Under a turning stool seat, this fixed disc carries the swivel on the base. Datum: the centre of its top face; angles from the x axis.
- Swivel: 216 mm round, 10.4 mm high, pressing down on a ring of 100 mm radius. The seat above swallows 4.5 mm of it, and 3 mm must stay open between seat and disc.
- The swivel's centre stands 4 mm below its flat back, 24 mm across.
- It is held by four 4.2 mm screws, 11.8 mm into the disc, at radius 55, at 45, 135, 225 and 315 degrees.
- Four more screws, heads 8 mm, are driven from below into the seat at radius 55, at 0, 90, 180 and 270 degrees.
- Base: leg tops reach 133 mm from the centre. Rails have inner faces at 68 mm; from them 5 mm screws rise 15 mm into the disc at radius 80.5, at 0, 90, 180 and 270 degrees.
- Load: 800 N, 120 mm off centre.
- 20,000 a year.

The recess has to be 10.4 - 4.5 - 3 = 2.9 mm deep. In a 20 mm disc that leaves 17.1 mm of wood, so the 15 mm of rail screw stops 2.1 mm short of the swivel.

I rout the disc from an edge-glued ash panel and lacquer it. At 302 mm across it covers the leg tops. The lower rim is rounded R12, with a stock cutter.

The recess is 220 mm across, 2 mm clear of the swivel all round, because the panel moves with humidity. A pocket 28 mm across and 8.5 mm deep clears the swivel's centre by 1.6 mm. Four 12 mm holes go right through for the seat's screws and a driver; their edges reach 61 mm from the centre, 7 mm inside the rails. The swivel's screws have 3 mm pilots, 12.5 mm deep below the recess. The rail screws have 3.5 mm pilots, drilled through.

The part in CadQuery (millimetres):

```python
"""Fixed disc, with access holes and pilots for the screws from the aprons, the base's rails.

Drawn upside down: the top face lies on z = 0, and the underside on z = 20.
"""

from math import cos, radians, sqrt, tan
import cadquery as cq

HEIGHT, FOOTPRINT = 620, 330
DISC_D, DISC_T, DISC_GAP = 302, 20, 3
RIM_R, RIM_LAND, RIM_EDGE = 12, 8.5, 1
SEAT_RECESS, RECESS_PLAY = 4.5, 2  # takes a swivel plate; shallower in the fixed disc, where the disc screws need the wood
RIVET_ROOM_D, RIVET_ROOM_DEPTH = 28, 8.5
ACCESS_D, SEAT_TURN = 12, 45  # with the seat turned so far, its screws stand over the access holes, inside the aprons
SPLAY = 7
LEG = 32
APRON_H = 40
DISC_PILOT_D = 3.5
PLATE_PILOT_D, PLATE_PILOT_DEPTH = 3, 12.5
PLATE_D, PLATE_T = 216, 1.2
HOLE_R = 55
BALL_D = 8
SLOPE = tan(radians(SPLAY))
LEG_HALF = LEG / 2 / cos(radians(SPLAY))
LEG_TOP = HEIGHT - 2 * DISC_T - DISC_GAP
DISC_SCREW_OUT = APRON_H / 2 * SLOPE  # upright through the middle of a leaning apron
SWIVEL_HALF = PLATE_T + BALL_D / 2
RECESS_D, FIXED_RECESS = PLATE_D + 2 * RECESS_PLAY, 2 * SWIVEL_HALF - DISC_GAP - SEAT_RECESS


def leg_at(z):
    """From the stool's middle to a leg's centre line, along x or y, at height z."""
    return FOOTPRINT / 2 - LEG_HALF - z * SLOPE


def make_disc(recess):
    """The face with the recess lies on z = 0."""
    r, inset = DISC_D / 2, RIM_R - sqrt(RIM_R**2 - (DISC_T - RIM_LAND) ** 2)
    return (
        cq.Workplane("XZ")
        .lineTo(r - RIM_EDGE, 0)
        .tangentArcPoint((r, RIM_EDGE), relative=False)
        .lineTo(r, RIM_LAND)
        .tangentArcPoint((r - inset, DISC_T), relative=False)
        .lineTo(0, DISC_T)
        .close()
        .revolve(360, (0, 0, 0), (0, 1, 0))
        .copyWorkplane(cq.Workplane("XY"))
        .circle(RECESS_D / 2)
        .cutBlind(recess)
        .copyWorkplane(cq.Workplane("XY"))
        .circle(RIVET_ROOM_D / 2)
        .cutBlind(RIVET_ROOM_DEPTH)
        .copyWorkplane(cq.Workplane("XY"))
        .polarArray(HOLE_R, 45, 360, 4)
        .circle(PLATE_PILOT_D / 2)
        .cutBlind(recess + PLATE_PILOT_DEPTH)
    )


result = (
    make_disc(FIXED_RECESS)
    .copyWorkplane(cq.Workplane("XY"))
    .polarArray(HOLE_R, 45 - SEAT_TURN, 360, 4)
    .circle(ACCESS_D / 2)
    .cutThruAll()
    .copyWorkplane(cq.Workplane("XY"))
    .polarArray(leg_at(LEG_TOP) + DISC_SCREW_OUT, 0, 360, 4)
    .circle(DISC_PILOT_D / 2)
    .cutThruAll()
)
```
